- A small gearmotor swings a sensor finger through 90° on the door of a wafer load port. This part joins the two.
- Heights are from the motor's mounting face, along its axis.
- Motor shaft: 4 mm, with a flat, ending at 18. A bracket covers the motor up to 9.
- Finger: 14 wide, 8 mm bore, lying from 46 to 52. A 2.5 mm cross pin at 49 holds it.
- At 32 the shaft leaves the door's cover through a slot 14 wide.
- At 22.5 a 3 mm pin, pressed in crosswise, must break a light beam while the finger is parked. It points away from the finger's tip, square to the cross pin.
- Torque is 0.5 N m, 1 N m at the motor's limit. The motor's own bearings carry everything.
- It works in clean air. We make 600 ports a year, with two of these in each.

This is a stepped shaft with a socket at one end, turned from stainless 304 and passivated. The cross holes are then drilled in a jig, which keeps the flag in line with the finger.

The hub is 12 across and passes the cover's slot with 1 on each side. It starts at 9.5, just clear of the bracket, and its 4 mm socket runs to 19, past the motor shaft's end. The wall is 4 thick, which gives an M3 set screw at 14 seven turns of thread onto the flat.

At 46 the hub ends in a shoulder that carries the finger. Above it a 7.96 spigot fills the finger's bore up to 52. At 1 N m the cross pin sees 1,000 / 7.96 = 126 N at each side, or 26 MPa in shear.

Both cross pins are pressed in, with holes 0.02 under size.

CAD program (CadQuery, mm):

```python
"""Finger shaft. Pinned to the finger. Its flag breaks a light barrier while the finger is parked."""

import cadquery as cq

PRESS = 0.02
CROSS_PIN_D = 2.5
FINGER_SEAT = 46
FINGER_TOP = 52
FLAG_Z = 22.5
FLAG_D = 3
BRACKET_T, GEARMOTOR_SHAFT, GEARMOTOR_GRUB, HUB_D = 9, 18, 14, 12
GEARMOTOR_SHAFT_D = 4
SPINDLE_D = 8
RUNNING = 0.04
GRUB_D = 3


def gearmotor_shaft(shoulder, end):
    """A shaft whose hub takes a gearmotor's shaft and a set screw on its flat. Along the motor's axis, from its face."""
    r, mouth = (SPINDLE_D - RUNNING) / 2, BRACKET_T + 0.5
    body = (
        cq.Workplane("XZ")
        .polyline([(0, mouth), (HUB_D / 2, mouth), (HUB_D / 2, shoulder), (r, shoulder), (r, end - 0.5), (r - 0.5, end), (0, end)])
        .close()
        .revolve(360, (0, 0), (0, 1))
    )
    bore = cq.Workplane("XY").circle(GEARMOTOR_SHAFT_D / 2).extrude(GEARMOTOR_SHAFT + 1)
    grub = cq.Workplane("XZ").center(0, GEARMOTOR_GRUB).circle(GRUB_D / 2).extrude(HUB_D, both=True)
    return body.cut(bore).cut(grub)


flag_hole = cq.Workplane("YZ").center(0, FLAG_Z).circle((FLAG_D - PRESS) / 2).extrude(HUB_D, both=True)
pin_hole = (
    cq.Workplane("XZ")
    .center(0, (FINGER_SEAT + FINGER_TOP) / 2)
    .circle((CROSS_PIN_D - PRESS) / 2)
    .extrude(HUB_D, both=True)
)

result = gearmotor_shaft(FINGER_SEAT, FINGER_TOP).cut(flag_hole).cut(pin_hole)
```
